Between a robot's base and chest, this shell hides an 80 × 80 mm mast and the electronics behind it, which technicians must reach from the rear. Heights are from the floor and positions from the mast's centre: it meets a lower ring at z 620, where the outline is about 290 × 280 mm, and a waist ring on a plane tilted 10 degrees, lower in front, that crosses the centreline at z 994; it hangs on shelves with M3 threads at x ±70, y ±67, z 925; the electronics fill 140 mm of width from z 645 to 848; and an M16 ultrasonic sensor looks forward and 16 degrees up at z 665. It bears its own weight, both rings, the door and passengers' knocks at up to 45 °C, and 12 are made yearly.

The mast carries the robot, so this shell needs only to keep its shape. It is printed in PETG, front upwards, with a 3 mm wall.

Four lugs 12 mm thick run in from the wall to rest on the shelves. Their 4.5 mm holes are wide for M3, so washers can take up the scatter of a large print. At the lower ring a 4 mm flange reaches 12 mm inwards for the glue.

The rear opening is 170 × 250 mm, which leaves 15 mm on each side of the 140 mm electronics. Lugs inside its corners hold M4 inserts on 156 × 218 mm for a door, whose designer is asked to put its holes on the same spacing. The lugs reach 6 mm inwards of the inserts' centres and so stand 144 mm apart, which clears the electronics by 2 mm at each side. Inserts on 148 mm, in lugs that reach 8 mm inwards, would leave only 132 mm: the lower pair would hide 4 mm of the electronics at each side, and a straight driver could not reach screws there. The sensor gets a flat 4.8 mm seat, because its nut cannot clamp on a curved wall.

The model, in build123d:

```python
"""Column. Lying along x, with its front up."""

import math
from bisect import bisect
from functools import cache
from itertools import accumulate
from build123d import *

X, Y, Z = Vector(1, 0, 0), Vector(0, 1, 0), Vector(0, 0, 1)
SIDES = (1, -1)  # left, right
CUT, KEEP = Mode.SUBTRACT, Mode.INTERSECT
FAR = 900  # beyond any shell
WALL = 3
BOND = 0.1
CLEAR = {3: 3.4, 4: 4.5, 5: 5.5, 6: 6.6, 8: 9}
INSERT_L = 6  # heat-set inserts, M4
TORSO_ROWS = [
    (534, 146, -185, 143, 2.5, 2.8, 0), (580, 145, -169, 132, 2.4, 2.8, 0), (620, 145, -152, 128, 2.4, 2.8, 0),
    (680, 147, -133, 128, 2.3, 2.8, 0), (740, 150, -118, 137, 2.3, 2.8, 0), (820, 150, -107, 157, 2.3, 2.8, 0),
    (880, 142, -102, 154, 2.4, 2.8, 0), (930, 137, -99, 134, 2.7, 2.8, 0), (970, 136, -114, 121, 2.7, 2.8, 0),
    (1005, 138, -152, 116, 2.6, 2.8, 0), (1045, 145, -207, 115, 2.6, 2.8, 0), (1085, 153, -243, 117, 2.6, 2.8, 0),
    (1130, 162, -219, 118, 2.6, 2.8, 0), (1180, 172, -190, 117, 2.6, 2.8, 0), (1237, 182, -160, 112, 2.6, 2.8, 0),
    (1280, 182, -126, 100, 2.6, 2.7, 0), (1308, 168, -98, 86, 2.5, 2.5, 0), (1328, 128, -77, 74, 2.3, 2.3, 0),
    (1343, 72, -66, 66, 2, 2, 0)]
SHIN_Z = TORSO_ROWS[0][0]
CHEST_TOP = TORSO_ROWS[-1][0]
COLUMN_Z = 620
FLANGE_T = 4
GAS_Z = 567
KNEE_SONAR_Z = 665
BARREL, SEAT_T = 16, 5  # M16 x 1 barrel of the panel-mounted sensors, and the room for the wall between a sensor's head and its nut
WAIST_Z, WAIST_SLOPE, WAIST_H = 1001, 10, 14
CHEST_PROFILE = [(-260, 500), (-260, 915), (-102, 915), (-102, 1006), (-181, 1083), (-131, 1240), (-70, 1326), (-70, 1400),
                 (108, 1400), (108, 1045), (200, 1000), (200, 500)]  # flats of pod, chin, screen, breast and back
WAIST_LUGS, WAIST_LUG_Z = (140, 134), 925
DOOR_AT = (0, 108, 765)
DOOR_W = 170
DOOR_H = 250
DOOR_SCREWS = (156, 218)


def frame(point, way=Z, across=None):
    """A plane at a point, square to a direction."""
    way = Vector(way)
    return Plane(Vector(point), across or (X if abs(way.normalized().X) < 0.9 else Y), way)


def at(point, way=Z, across=None):
    return frame(point, way, across).location


def grid_of(w, l):
    return [(i * w / 2, j * l / 2) for i in SIDES for j in SIDES]


def polygon(points, radius=0):
    face = Face(Wire.make_polygon([Vector(*p) for p in points]))
    face = face if face.normal_at().Z > 0 else Face(Wire.make_polygon([Vector(*p) for p in reversed(points)]))
    return face.fillet_2d(radius, face.vertices()) if radius else face


def rounded(w, l, radius):
    return polygon([(w / 2, l / 2), (-w / 2, l / 2), (-w / 2, -l / 2), (w / 2, -l / 2)], radius)


def prism(plane, face, start, end):
    return Solid.extrude(plane.offset(start) * face, plane.z_dir * (end - start))


def rod(plane, d, start, end, spot=(0, 0)):
    return Solid.make_cylinder(d / 2, abs(end - start), Plane(plane.from_local_coords((*spot, min(start, end))), plane.x_dir, plane.z_dir))


def block(xs, ys, zs):
    return Solid.make_box(*(abs(b - a) for a, b in (xs, ys, zs)), Plane((min(xs), min(ys), min(zs))))


def holes(plane, spots, d, depth, sunk=0):
    """Drills the part in hand from a plane; sunk is the diameter of a 90 degree countersink."""
    tools = [rod(plane, d, -depth, 0, spot) for spot in spots]
    add(tools, mode=CUT)
    if sunk:
        add([Solid.make_cone(sunk / 2, 0, sunk / 2, Plane(plane.from_local_coords(spot), plane.x_dir, -plane.z_dir)) for spot in spots], mode=CUT)


def oval(half, front, back, n_front=2.0, n_back=2.0, mid=0, count=8):
    """Points round a section, from the middle of its back. n: 2 is an ellipse, 4 nearly square."""
    points = []
    for k in range(4 * count):
        c, s = math.cos(a := math.pi / 2 * (1 + k / count)), math.sin(a)
        n, reach = (n_back, back - mid) if s > 0 else (n_front, mid - front)
        r = (abs(c) ** n + abs(s) ** n) ** (-1 / n)
        points.append(Vector(half * r * c, mid + reach * r * s))
    return points


def loop(points, plane):
    return Wire([Edge.make_spline([plane.from_local_coords(p) for p in points], periodic=True, parameters=list(range(len(points) + 1)))])


def blend(rows, z):
    """The sizes at any height, on curves that pass through the rows and never overshoot them."""
    k = min(max(bisect([r[0] for r in rows], z) - 1, 0), len(rows) - 2)
    h = rows[k + 1][0] - rows[k][0]
    t, sizes = (z - rows[k][0]) / h, []
    for i in range(1, len(rows[0])):
        rates = [(rows[j + 1][i] - rows[j][i]) / (rows[j + 1][0] - rows[j][0]) for j in (max(k - 1, 0), k, min(k + 1, len(rows) - 2))]
        p, q = (2 * a * b / (a + b) if a * b > 0 else 0 for a, b in zip(rates, rates[1:]))
        sizes.append((1 + 2 * t) * (1 - t) ** 2 * rows[k][i] + t * (1 - t) ** 2 * h * p + t * t * (3 - 2 * t) * rows[k + 1][i] + t * t * (t - 1) * h * q)
    return sizes


def torso_section(z):
    return oval(*blend(TORSO_ROWS, z), count=10)


def contour(section, z, grow=0):
    """The outline at a height, of the surface that lies so far outside the skin."""
    here, low, high = section(z), section(z - 2), section(z + 2)
    points = []
    for k, p in enumerate(here):
        out = (here[(k + 1) % len(here)] - here[k - 1]).cross(Z).normalized()
        points.append(p + out * grow * math.hypot(1, (high[k] - low[k]).dot(out) / 4))
    return loop(points, Plane.XY.offset(z))


@cache
def skin(section, z0, z1, count, grow=0):
    """A smooth solid between two heights; its sections crowd where the surface lies flat."""
    fine = [z0 + (z1 - z0) * k / 200 for k in range(201)]
    outlines = [section(z) for z in fine]
    run = [0, *accumulate(math.hypot(fine[1] - z0, 0.5 * max((q - p).length for p, q in zip(a[::4], b[::4]))) for a, b in zip(outlines, outlines[1:]))]
    levels = [fine[min(bisect(run, run[-1] * k / count + 1e-9) - 1, 200)] for k in range(count + 1)]
    return Solid.make_loft([contour(section, z, grow) for z in levels])


def layer(z0, z1):
    return block((-FAR, FAR), (-FAR, FAR), (z0, z1))


def front_seat(rows, z, proud=1):
    """A plane on the front centre line, parallel to the skin."""
    low, here, high = (blend(rows, z + step)[1] for step in (-5, 0, 5))
    return frame((0, here, z), (0, -10, high - low)).offset(proud)


DOOR = frame(DOOR_AT, Y, -X)
WAIST = frame((0, 0, WAIST_Z), Z.rotate(Axis.X, WAIST_SLOPE))
GAS_SEAT, KNEE_SEAT = front_seat(TORSO_ROWS, GAS_Z), front_seat(TORSO_ROWS, KNEE_SONAR_Z)
COLUMN_AT = at((0, 0, 0), -Y, Z)


def column_skin(grow=0):
    return skin(torso_section, SHIN_Z - 4, WAIST_Z + 50, 26, grow)


def chest_flats(inset=0):
    corners = [Vector(*p) for p in CHEST_PROFILE]
    inward = [(b - a).normalized().cross(Z) for a, b in zip(corners, corners[1:] + corners[:1])]
    moved = [p + (a + b) * (inset / (1 + a.dot(b))) for p, a, b in zip(corners, inward[-1:] + inward, inward)]
    return prism(Plane.YZ, polygon([(p.X, p.Y) for p in moved]), -FAR, FAR)


def waist_layer(low, high):
    return prism(WAIST, rounded(FAR, FAR, 0), low, high)


@cache
def column_shell():
    """Shin ring, column and waist ring in one."""
    with BuildPart() as room:
        add(column_skin(-WALL))
        add(chest_flats(WALL), mode=KEEP)
        for z0, z1 in ((SHIN_Z - 1, SHIN_Z + FLANGE_T), (COLUMN_Z - FLANGE_T, COLUMN_Z + FLANGE_T)):  # flanges, with a slope above each
            edge = contour(torso_section, z0 - 1, -12)
            add(layer(z0, z1 + 16) - Solid.make_loft([edge, Pos(0, 0, z1 - z0 + 1) * edge, contour(torso_section, z1 + 17, 1)], ruled=True), mode=CUT)
        add(waist_layer(-WAIST_H / 2 - FLANGE_T, WAIST_H) - prism(Plane.XY, Pos(0, 6) * rounded(236, 190, 70), COLUMN_Z, CHEST_TOP), mode=CUT)
        for x, y in grid_of(*WAIST_LUGS):  # lugs that stand on the waist shelves
            add(block((x - 9, x + 9), (y - math.copysign(9, y), 3 * y), (WAIST_LUG_Z, WAIST_LUG_Z + 12)), mode=CUT)
        for x, z in grid_of(*DOOR_SCREWS):  # lugs for the door, clear of the electronics
            add(DOOR.location * block((x - math.copysign(6, x), 3 * x), (z - 8, z + 8), (-10, -BOND)), mode=CUT)
        add([rod(seat, 36, -SEAT_T - 1, 10) for seat in (GAS_SEAT, KNEE_SEAT)], mode=CUT)
    with BuildPart() as shell:
        add(column_skin())
        add(chest_flats(), mode=KEEP)
        add(layer(SHIN_Z, CHEST_TOP), mode=KEEP)
        add([rod(KNEE_SEAT, 24, -WALL, -BOND), prism(GAS_SEAT, rounded(58, 24, 11), -WALL - 2, 0)])
        add(room.part, mode=CUT)
        for seat in (GAS_SEAT, KNEE_SEAT):
            holes(seat.offset(1), [(0, 0)], BARREL + 0.4, 12)
            holes(seat.offset(BOND - SEAT_T), [(0, 0)], 30, 6)
        add(prism(DOOR, rounded(DOOR_W, DOOR_H, 12), 0, FAR), mode=CUT)
        holes(DOOR, grid_of(*DOOR_SCREWS), 5, INSERT_L + 1)
        holes(Plane.XY.offset(WAIST_LUG_Z + 12), grid_of(*WAIST_LUGS), CLEAR[4], 12)  # wide, for M3 screws on washers
    return shell.part


laid = COLUMN_AT.inverse()
with BuildPart() as column:
    add(laid * column_shell())
    add(laid * layer(COLUMN_Z, CHEST_TOP), mode=KEEP)
    add(laid * waist_layer(-WAIST_H / 2, FAR), mode=CUT)

result = column.part
```
